We need the plate that a steered drive wheel hangs from. It bridges two 12 mm beams, outer faces 400 mm apart, and is welded on their top edges. Origin is the steering axis, x across, y along.

Under it sits a slewing bearing, 200 outside, with a 150 register and six M10 on a 176 circle. Beside that hangs the steering motor's mount, which reaches x = -185. It takes two M8 at (-170, ±50) from above and dowels of 6 at (-150, ±50). Its pinion turns about (-150, 0) and must stay parallel to the bearing's axis. An encoder with a 25 mm nose looks down on it, held by M4 at (-150, ±22). At radius 108 come two 10 mm stop pins, at 18° and 162°, and two M8 sensors, at 9° and 171°.

The wheel pushes up with 6 kN. The welded assembly is also clamped and hoisted by this plate. Wet floors, 150 a year.

Bearing and pinion must share one true plane, and a plate that has just been welded to two beams doesn't offer one. I cut it from 12 mm 304 and mill 2 mm off the underside after welding, from x = -186 to 116. That single flat takes both the bearing and the motor's mount. The 150 mm register is finished in the same setting.

At 10 mm the plate is strong enough. Beside the bearing, at x = 106, half the load on an 88 mm lever gives 264 N m. About 220 mm of width remains there between the holes, so the stress is about 72 MPa.

The mount's two M8 are countersunk into the top. The stop pins press into 9.98 mm holes. Three 11 mm holes at x = 150 serve the clamps and the hoist, clear of the bearing. Alone they would fail at both: they stand in one line, 150 mm aside of the assembly's middle, so it would roll over on the hoist, and the far edge of the flat, 336 mm away, wouldn't be held down for milling. So the plate also has two M10 threads, at (-150, -75) and (-150, 100), 36 mm from that edge. There screws from the fixture hold it from the top face; they reach 9 mm in and stop 1 mm short of the cut. To lift on both sides, the hoist takes an eyebolt in the thread at y = 100 and, in the plain hole across from it, an eye nut on a screw from below. Lengthwise that isn't enough: the welded assembly balances near y = 200, past the last holes at y = 100, so its tail would drop. A strap round the cross tube at the beams' far end must lift there too. The plate measures 400 x 254, with its front corners cut away at a slant.

The model, in build123d:

```python
"""Head plate."""

import math
from functools import cache
from build123d import *

BEAM_X, BEAM_T, HEAD_T, HEAD_HALF, HEAD_STOCK, HEAD_SEAT, HEAD_CLAMPS = 188, 12, 10, 125, 2, (-186, 116), [(150, -50), (150, 25), (150, 100)]
HEAD_THREADS = [(-150, -75), (-150, 100)]  # M10
MODULE = 2.5
GEAR_TEETH = 96
PINION_TEETH = 24
PINION_X = -MODULE * (GEAR_TEETH + PINION_TEETH) / 2
SLEW_SPIGOT = 150
SLEW_PCD = (114, 176)
STOP_RADIUS, STOP_AT, STOP_ANGLE, LIMIT_ANGLE = 108, -90, 108, 99  # the switches trip at about 96 degrees, the pins meet at 103
STOP_HOLE = 9.98
MOUNT_SCREWS, MOUNT_DOWELS = [(-20, -50), (-20, 50)], [(0, -50), (0, 50)]
CLEAR = {3: 3.4, 4: 4.5, 5: 5.5, 6: 6.6, 8: 9, 10: 11, 12: 13.5}


def sin(a):
    return math.sin(math.radians(a))


def cos(a):
    return math.cos(math.radians(a))


def polar(r, a, at=(0, 0)):
    return at[0] + r * cos(a), at[1] + r * sin(a)


def circle_of(count, pcd, start=0, at=(0, 0)):
    return [polar(pcd / 2, start + 360 * k / count, at) for k in range(count)]


def both_sides(half):
    """A closed outline from its right half."""
    return [*half, *((-x, y) for x, y in reversed(half) if x)]


def level(z):
    return Plane.XY.offset(z)


def outline(points, radius=0, plane=Plane.XY):
    """A polygon with rounded corners: one radius, or one for each corner."""
    radii = radius if isinstance(radius, (list, tuple)) else [radius] * len(points)
    with BuildSketch(plane, mode=Mode.PRIVATE) as s:
        with BuildLine():
            Polyline(*points, close=True)
        make_face()
        for p, r in zip(points, radii):
            if r:
                fillet(s.vertices().sort_by_distance((*p, 0))[0], r)
    return s.sketch


def plate(points, thickness, radius=0, plane=Plane.XY, mode=Mode.ADD):
    extrude(outline(points, radius, plane), thickness, dir=plane.z_dir, mode=mode)


def block(length, width, z0, z1, at=(0, 0), radius=0, plane=Plane.XY, mode=Mode.ADD):
    with BuildSketch(plane.offset(z0), mode=Mode.PRIVATE) as s:
        with Locations(*(at if isinstance(at, list) else [at])):
            RectangleRounded(length, width, radius) if radius else Rectangle(length, width)
    extrude(s.sketch, z1 - z0, dir=plane.z_dir, mode=mode)


def disc(d, z0, z1, at=(0, 0), plane=Plane.XY, mode=Mode.ADD):
    with BuildSketch(plane.offset(z0), mode=Mode.PRIVATE) as s:
        with Locations(*(at if isinstance(at, list) else [at])):
            Circle(d / 2)
    extrude(s.sketch, z1 - z0, dir=plane.z_dir, mode=mode)


def holes(plane, points, d, depth):
    disc(d, -depth, 0, list(points), plane, Mode.SUBTRACT)


def countersunk(plane, points, d, depth):
    with Locations(*(plane * Pos(*p) for p in points)):
        CounterSinkHole(CLEAR[d] / 2, 1.12 * d, depth, 90)


ENCODER_HOLES = [(0, -22), (0, 22)]
STOP_SPOTS = [polar(STOP_RADIUS, STOP_AT + i * STOP_ANGLE) for i in (-1, 1)]
LIMIT_SPOTS = [polar(STOP_RADIUS, STOP_AT + i * LIMIT_ANGLE) for i in (-1, 1)]


@cache
def make_head_plate():
    x = BEAM_X + BEAM_T
    with BuildPart() as p:
        plate(both_sides([(60, -HEAD_HALF - 4), (x, -72), (x, HEAD_HALF)]), HEAD_T + HEAD_STOCK, [20, 3, 3, 3, 3, 20], level(-HEAD_STOCK))
        block(HEAD_SEAT[1] - HEAD_SEAT[0], 3 * HEAD_HALF, -HEAD_STOCK, 0, (sum(HEAD_SEAT) / 2, 0), mode=Mode.SUBTRACT)  # one flat seat for bearing and steering mount
        top = level(HEAD_T)
        holes(top, [(0, 0)], SLEW_SPIGOT, HEAD_T)
        holes(top, circle_of(6, SLEW_PCD[1]), CLEAR[10], HEAD_T)
        holes(top, [(PINION_X, 0)], 26, HEAD_T)
        holes(top, [(PINION_X + u, v) for u, v in ENCODER_HOLES], 4, HEAD_T)
        countersunk(top, [(PINION_X + u, v) for u, v in MOUNT_SCREWS], 8, HEAD_T)
        holes(top, [(PINION_X + u, v) for u, v in MOUNT_DOWELS], 6, HEAD_T)
        holes(top, LIMIT_SPOTS, 8, HEAD_T)
        holes(top, STOP_SPOTS, STOP_HOLE, HEAD_T)
        holes(top, HEAD_CLAMPS, CLEAR[10], HEAD_T + HEAD_STOCK)  # for clamping and hoisting the welded assembly
        holes(top, HEAD_THREADS, 10, HEAD_T)  # for the same on the other side, where a screw's head would stand in the cutter's way
    return p.part


result = make_head_plate()
```
